Under the floor of a shaking incubator, one part holds spindle, motor and four table supports in line. Positions are in mm from the spindle axis, x toward the motor.
- Bearing housing, on top: 56 spigot passing down, four M5 threads on a 68 circle at 45°.
- Support posts, on top: ±190/±150, each with an M8 thread below. They find their places before they are tightened.
- Cabinet, above: M6 inserts at x −135, 135 and 330, y ±165. They shift as the moulded foam shrinks.
- Motor, upright on top: x 421.8, 25 pilot, M5 threads on a 47.14 square. It slides from −7 to +14 to tension a belt.
- Earth: an M4 stud near the motor.
- Room: x −236 to 468, y ±192.
- Spindle load at 400 rpm: up to 134 N sideways and 13.3 N m of tilting, both rotating.
- 600 a year.

Five supports must keep their distances while the foam cabinet shrinks, so they all bolt to one steel plate. It is laser-cut from 6.35 mm S235, which puts every hole in place in one setting, and zinc-plated. The zinc also gives the earth terminal bare metal to lie on.

The holes differ by what they must allow. The spigot has 0.25 mm all round in a 56.5 mm hole. The posts' M8 screws pass through 9 mm holes, so each post can shift by 0.5 mm until it is tightened. The M6 cabinet screws have 8 mm holes, which let the inserts be 1 mm out. The motor gets four slots and a wider one for its pilot, each with 21 mm of travel.

The plate measures 689 × 364 mm, enough to surround posts and motor. Across the spindle hole 307 mm of width remains. Spread over that, 13.3 N m gives 13 300 / 2070 = 6 MPa.

The model, in CadQuery:

```python
"""Drive plate."""

import math
import cadquery as cq

WIDE_HOLE = 8
CLEAR = {3: 3.4, 4: 4.5, 5: 5.5, 6: 6.6, 8: 9}
PLATE_T = 6.35
CORNERS = [(x * 190, y * 150) for x in (-1, 1) for y in (-1, 1)]
SPIGOT_D = 56
BARREL_PCD = 68
PLATE_SCREWS = [(x, y) for x in (-135, 135, 330) for y in (-165, 165)]
FLYWHEEL_D = 224
PULLEY_D = 50
BELT_LENGTH = 1292
BELT_SPARE = BELT_LENGTH - math.pi * (FLYWHEEL_D + PULLEY_D) / 2
MOTOR_X = round((BELT_SPARE + math.sqrt(BELT_SPARE**2 - 2 * (FLYWHEEL_D - PULLEY_D) ** 2)) / 4, 1)
MOTOR_HOLES = 47.14
MOTOR_PILOT = 25
MOTOR_SLIDE = (-7, 14)  # takes up the belt's length tolerance and its stretch
PLATE_EARTH = (MOTOR_X - 5, -55)


def mid(span):
    return sum(span) / 2


def size(span):
    return span[1] - span[0]


xs = (CORNERS[0][0] - 32, MOTOR_X + 45)
plate = (
    cq.Workplane("XY")
    .center(mid(xs), 0)
    .rect(size(xs), 2 * (CORNERS[-1][1] + 32))
    .extrude(PLATE_T)
    .edges("|Z")
    .fillet(12)
)
plate = (
    plate.faces(">Z")
    .workplane(origin=(0, 0, 0))
    .hole(SPIGOT_D + 0.5)
    .polarArray(BARREL_PCD / 2, 45, 360, 4)
    .hole(CLEAR[5])
    .pushPoints(CORNERS)  # the posts find their places in these holes before they are tightened
    .hole(CLEAR[8])
    .pushPoints(PLATE_SCREWS)
    .hole(WIDE_HOLE)
    .pushPoints([PLATE_EARTH])
    .hole(4)
)
plate = (
    plate.faces(">Z")
    .workplane(origin=(MOTOR_X + mid(MOTOR_SLIDE), 0, 0))  # slots to tension the belt
    .slot2D(size(MOTOR_SLIDE) + MOTOR_PILOT + 0.5, MOTOR_PILOT + 0.5)
    .cutThruAll()
    .rarray(MOTOR_HOLES, MOTOR_HOLES, 2, 2)
    .slot2D(size(MOTOR_SLIDE) + CLEAR[5], CLEAR[5])
    .cutThruAll()
)

result = plate
```
